The end plate of a robot's forearm carries the bearing in which the hand's shaft turns. Take the shaft's axis and the plate's hand-side face as datum, with z toward the elbow.

Three rods of 6.35 diameter end at z = 8, at (14, 0), (-14, 0) and (0, -14), each with an M3 thread in its end. The bearing is 16 x 5 and lies from z = 3 to z = 8. It is pressed on the shaft before your plate goes on, and the plate comes from the hand's end, over a spigot of 7.8. Retaining compound then holds the bearing's outer ring in the plate. The shaft is located axially at its servo, so the bearing must not be pinched endways.

A cover sits against the hand-side face and needs two M3 threads of its own at (-9, 9.5) and (9, -9.5). It must come off without loosening the rods. The cover's inside is 38 across, and its end, 2 thick, has a 6.5 hole over each rod for the head of the rod's screw.

Hand and payload put about 10 N across the bearing. 60 a year.

Because the bearing is already on the shaft, its seat has to open toward the elbow, so that the plate slides on over it. The seat is 16.03 across, which leaves 0.03 for the retaining compound, and 5.3 deep. That gives the 5 mm bearing 0.3 of end float until the compound sets, and a 0.4 lead-in helps it find the bore. Behind it a 2.7 floor remains, with a 13 hole for the spigot.

The piece is a disc, 36 across and 8 thick, so I turn it from 6061-T6 and bore the seat in a second clamping. The holes are then drilled in a jig.

The rods' screws pass through three 3.4 holes and pull the plate metal to metal on the rod ends. Their button heads, 5.7 across and 1.65 high, stand in the cover's holes. At 36 across, the disc covers the rods' outer edges and keeps 2.3 outside its own 3.4 holes. The cover has two through M3 threads, so it comes off alone. At least 3.5 of metal stays between any hole and the seat; 10 N is no load for that.

The part in OpenSCAD (millimetres):

```openscad
// Wrist plate.

$fn = 96;

CLEAR_M3 = 3.4;  // ISO 273, medium
LEAD_IN = 0.4;
IDLER_PLAY = 0.03;
ROD_X = 14;
WRIST_PLATE_D = 36;
WRIST_PLATE_H = 8;
WRIST_PLATE_BORE = 13;
RODS = [[-ROD_X, 0], [ROD_X, 0], [0, -ROD_X]];  // the third makes the forearm stiff in the plane in which the elbow folds
CUFF_SCREW_D = 3;
CUFF_SCREWS = [[-9, 9.5], [9, -9.5]];  // hold the forearm shell, and nothing else, to the wrist plate
WRIST_BEARING = [16, 5];  // outer diameter, width
WRIST_FLOAT = 0.3;
eps = 0.5;

module through_holes(places, d) {
    for (p = places)
        translate([p[0], p[1], -eps])
            cylinder(d = d, h = WRIST_PLATE_H + 2 * eps);
}

// The seat opens toward the elbow: the plate slides on over the bearing, which is already on its shaft.
module wrist_plate_body() {
    r = WRIST_PLATE_D / 2;
    bore = WRIST_PLATE_BORE / 2;
    top = WRIST_PLATE_H;
    seat = (WRIST_BEARING[0] + IDLER_PLAY) / 2;
    floor_z = WRIST_PLATE_H - WRIST_BEARING[1] - WRIST_FLOAT;

    rotate_extrude()
        polygon([
            [bore, 0],
            [r - LEAD_IN, 0],
            [r, LEAD_IN],
            [r, top - LEAD_IN],
            [r - LEAD_IN, top],
            [seat + LEAD_IN, top],
            [seat, top - LEAD_IN],
            [seat, floor_z],
            [bore, floor_z]
        ]);
}

module wrist_plate() {
    difference() {
        wrist_plate_body();
        through_holes(RODS, CLEAR_M3);
        through_holes(CUFF_SCREWS, CUFF_SCREW_D);
    }
}

wrist_plate();
```
